Every propeller drive of a small drone needs one carrier for its motor and rotor shaft, 400,000 a year, which keeps an 11-tooth pinion and a 60-tooth gear of module 0.3 in mesh. From the rotor's axis (x outward, z from the pod's underside), the pod grips the carrier between bosses at z 5.3 and 6.3 at x -8.2, y ±7.8, has a 7 mm hole in its roof at z 30, air slots beyond the motor at x -18, a lamp board resting at x 10, z 6.4, and a floor that is screwed on at x 11.05, z 2.5; the motor is 10 mm thick and 20 mm long with its face at z 6.3, and the 2 mm shaft runs in two 2 x 5 x 2.5 mm bearings. The shaft pushes the lower bearing up with 0.8 N and carries up to 17 mN m at the gear.

Small teeth tolerate little error in centre distance, so one moulding holds motor and bearings. I place the motor at 0.3 x 71/2 + 0.04 = 10.69 mm. At the gear's 9 mm radius the teeth push with 17/9 = 1.9 N. Glass-filled nylon keeps the mesh stiff beside a warm motor.

A 1 mm plate fits between the pod's bosses. From it a 6.8 mm column rises through the roof and carries the bearings 22.4 mm apart, in 4.95 mm seats that grip them. The lower one is pressed in from below against a ledge, which takes the thrust.

The motor stands in a sleeve 9.7 mm high. Three crush ribs on a 9.91 mm circle hold it, and the sleeve is open toward the air slots. A web ties it to the column. The plate runs outward as an 8 mm tongue that carries the lamp board, with a boss below for the floor's screw.

The part in CadQuery (millimetres):

```python
"""Motor bracket."""

import math
import cadquery as cq

WALL = 1.0
RIB_DRAFT = 0.6
SMALL_PILOT = 1.1
SMALL_CLEAR = 1.7
SMALL_BOSS = 3.2
POD_RIM = 2.5
COLLAR_TOP = 30.2
LAMP_BACK = 9.9
POD_SCREWS = ((-8.2, 7.8), (-8.2, -7.8))
END_SCREW_X = 11.05
END_BOSS = 3
MODULE = 0.3
PINION_TEETH = 11
GEAR_TEETH = 60
MOTOR_X = -(MODULE * (PINION_TEETH + GEAR_TEETH) / 2 + 0.04)
MOTOR_D = 10
MOTOR_FACE = 6.3
MOTOR_GRIP = 0.09
BEARING = (2, 5, 2.5)  # MR52
BEARING_GRIP = 0.05
BRACKET_Z, COLUMN_D, SLEEVE_WALL, SLEEVE_TOP, SLEEVE_END = MOTOR_FACE - WALL, 6.8, 0.9, 16, -16.5


def lean(height, angle):
    return abs(height) * math.tan(math.radians(angle))


def rib(x0, x1, y0, y1, root, tip, angle=RIB_DRAFT):
    """A block that has these sizes at its tip and grows toward its root."""
    g = lean(tip - root, angle)
    plane = cq.Plane(((x0 + x1) / 2, (y0 + y1) / 2, root), (1, 0, 0), (0, 0, tip - root))
    return (
        cq.Workplane(plane)
        .rect(abs(x1 - x0) + 2 * g, abs(y1 - y0) + 2 * g)
        .extrude(abs(tip - root), taper=angle)
    )


def post(x, y, d, root, tip, angle=RIB_DRAFT):
    """A boss or core pin of diameter d at its tip."""
    base, way = cq.Vector(x, y, root), cq.Vector(0, 0, math.copysign(1, tip - root))
    if not angle:
        return cq.Solid.makeCylinder(d / 2, abs(tip - root), base, way)
    return cq.Solid.makeCone(d / 2 + lean(tip - root, angle), d / 2, abs(tip - root), base, way)


_, seat, wide = BEARING
floor = cq.Workplane("XY", origin=(0, 0, BRACKET_Z))

bracket = (
    floor.moveTo(MOTOR_X, 0)
    .circle(MOTOR_D / 2 + SLEEVE_WALL + 0.2)
    .extrude(WALL)
    .union(
        floor.moveTo(POD_SCREWS[0][0], 0)
        .slot2D(2 * POD_SCREWS[0][1] + SMALL_BOSS + 0.6, SMALL_BOSS + 0.6, 90)
        .extrude(WALL)
    )
    .union(
        floor.moveTo(POD_SCREWS[0][0], 0)
        .rect(END_SCREW_X + END_BOSS / 2 + 0.1 - POD_SCREWS[0][0], 8, centered=(False, True))
        .extrude(WALL)
    )  # its tongue carries the lamp board
    .cut(floor.pushPoints(POD_SCREWS).circle(SMALL_CLEAR / 2).extrude(WALL))
    .cut(floor.moveTo(MOTOR_X, 0).circle(2.6).extrude(WALL))
    .cut(floor.moveTo(SLEEVE_END - 1, 0).rect(2, MOTOR_D).extrude(WALL))
)

stiffener = (
    cq.Workplane("XZ")
    .polyline([
        (0, MOTOR_FACE),
        (LAMP_BACK - 0.6, MOTOR_FACE),
        (LAMP_BACK - 0.7, MOTOR_FACE + 1),
        (0, MOTOR_FACE + 3),
    ])
    .close()
    .extrude(WALL / 2, both=True)
)
crush_ribs = (
    cq.Workplane("XY", origin=(MOTOR_X, 0, MOTOR_FACE))
    .polarArray((MOTOR_D - MOTOR_GRIP) / 2 + 0.45, 0, 360, 3)
    .circle(0.45)
    .extrude(SLEEVE_TOP - MOTOR_FACE)
)

bracket = (
    bracket.union(post(0, 0, COLUMN_D, MOTOR_FACE, COLLAR_TOP))
    .union(post(MOTOR_X, 0, MOTOR_D + 2 * SLEEVE_WALL, MOTOR_FACE, SLEEVE_TOP))
    .union(rib(MOTOR_X, 0, -0.6, 0.6, MOTOR_FACE, SLEEVE_TOP - 1))
    .union(stiffener)  # stiffens the tongue
    .union(post(END_SCREW_X, 0, END_BOSS, BRACKET_Z, POD_RIM))  # the floor's outer end is screwed to it
    .cut(post(END_SCREW_X, 0, SMALL_PILOT + 0.1, POD_RIM, MOTOR_FACE, 0))
    .cut(post(MOTOR_X, 0, MOTOR_D + 0.05, SLEEVE_TOP + 1, MOTOR_FACE))
    .cut(rib(SLEEVE_END - 1, MOTOR_X, -2.4, 2.4, SLEEVE_TOP + 1, MOTOR_FACE))  # the sleeve is open toward the pod's air slots
    .union(crush_ribs)  # three crush ribs grip the motor
    .cut(post(MOTOR_X, 0, MOTOR_D - 0.2, SLEEVE_TOP, SLEEVE_TOP - 0.8, 20))
    .cut(post(0, 0, seat - 1.1, BRACKET_Z, COLLAR_TOP - wide))
)
for z, way in ((BRACKET_Z, 1), (COLLAR_TOP, -1)):
    bracket = bracket.cut(post(0, 0, seat - BEARING_GRIP, z, z + wide * way, 0))
    bracket = bracket.cut(post(0, 0, seat - BEARING_GRIP, z, z + 0.3 * way, 45))

result = bracket
```
